This is the outlet of a silicone valve. It screws into the bottom of the glue chamber, holds the lower spool seal in place, and carries the needle adapter.

Heights are in mm below the chamber's top. The chamber ends at 41. From there up it has a 12.3 bore, 3 deep with a tapered mouth, then an M12 × 1 thread to 33.5, whose 11 mm core hole goes on to 31.8. The seal, 10 across, rests with its back at 32, and glue at 6 bar presses it down. The 6 mm spool passes through the seal and reaches down to 43 when open; its waist, 3 mm across, then stands in the seal and ends at 33.5. Glue must flow round both. An O-ring of 9.5 × 1.5 closes the joint to the chamber.

The adapter has an R1/8 thread, 6 long, and seats at 62.

Users unscrew it to clean out cured silicone, so it needs a hold for a spanner. Yearly quantity: 300.

Cured silicone is scraped and wiped off, so the nozzle is 303 stainless, which also turns well. It comes from the bar in one chucking, is drilled and tapped from the parted end, and then gets two flats, 13 mm across, for the spanner.

The nose, 10.7 mm across, ends at 32 and backs the seal. Its hole there is only 6.3 mm for the first millimetre, so the seal is supported almost up to the spool. Below that the bore opens to 8 mm, which leaves 1 mm for glue all round the spool.

The O-ring lies in the thread's relief, a neck 9.9 mm across and 2 mm wide. In the 12.3 mm bore it has 1.2 mm of room, so its 1.5 mm cord is squeezed 20 %. The wall at the neck is 0.95 mm, the thinnest place. The 14 mm body makes a shoulder against the chamber and leaves 1.6 mm outside the G1/8 thread at the flats.

The part in FreeCAD (millimetres):

```python
"""Nozzle. Its nose backs the lower seal right up to the spool; the Luer lock screws into its end."""

import FreeCAD as App
import Part
from FreeCAD import Vector

Z = Vector(0, 0, 1)
G_EIGHTH = (9.73, 0.907)
CHAMBER_H = 41
SPOOL_BORE = 6.3
GLUE_BORE = 8
SEAL_Z = -32
NOZZLE_THREAD = (12, 1, 7.5)
GLAND_LEAD = 1
NOZZLE_D = 14
NOZZLE_FLATS = 13
NOZZLE_FLAT_L = 10
NOZZLE_END = -62


def slab(x0, x1, y0, y1, z0, z1):
    """A box from corner to corner."""
    return Part.makeBox(abs(x1 - x0), abs(y1 - y0), abs(z1 - z0), Vector(min(x0, x1), min(y0, y1), min(z0, z1)))


def spin(profile):
    """Revolves a closed profile of (radius, height) about z."""
    points = [Vector(x, 0, z) for x, z in profile]
    return Part.Face(Part.makePolygon(points + points[:1])).revolve(Vector(0, 0, 0), Z, 360)


def drilled(point, d, depth):
    return Part.makeCylinder(d / 2, depth, point, Z)


def tapped(point, m, depth, pitch):
    """Threads at their major diameter; a blind one has two and a half pitches of core hole under it."""
    return [drilled(point, m, depth), drilled(point, round(m - pitch, 1), depth + 2.5 * pitch)]


NOZZLE_NOSE, NOZZLE_LAND, NOZZLE_TAP = 10.7, 1, 7.5
NOZZLE_NECK, NOZZLE_RELIEF = 9.9, 2  # the nozzle's O-ring lies in its thread relief, past the chamber's lead-in, squeezed 20 %
RELIEF_ZS = (GLAND_LEAD - CHAMBER_H, GLAND_LEAD + NOZZLE_RELIEF - CHAMBER_H)

nose, thread, neck, r, end = NOZZLE_NOSE / 2, NOZZLE_THREAD[0] / 2, NOZZLE_NECK / 2, NOZZLE_D / 2, Vector(0, 0, NOZZLE_END)
start = NOZZLE_THREAD[2] - CHAMBER_H - 0.2
nozzle = spin([(SPOOL_BORE / 2, SEAL_Z), (nose, SEAL_Z), (nose, start), (thread, start - 0.65), (thread, RELIEF_ZS[1]), (neck, RELIEF_ZS[1]), (neck, RELIEF_ZS[0]),
               (thread, RELIEF_ZS[0]), (thread, -CHAMBER_H), (r, -CHAMBER_H), (r, NOZZLE_END + 1), (r - 1, NOZZLE_END), (SPOOL_BORE / 2, NOZZLE_END)])
nozzle = nozzle.cut(drilled(end, GLUE_BORE, SEAL_Z - NOZZLE_LAND - NOZZLE_END))
for hole in tapped(end, G_EIGHTH[0], NOZZLE_TAP, G_EIGHTH[1]):  # G1/8
    nozzle = nozzle.cut(hole)
for side in (-1, 1):
    nozzle = nozzle.cut(slab(side * NOZZLE_FLATS / 2, side * NOZZLE_D, -r, r, NOZZLE_END, NOZZLE_END + NOZZLE_FLAT_L))

result = nozzle.removeSplitter()
Part.show(result)
```
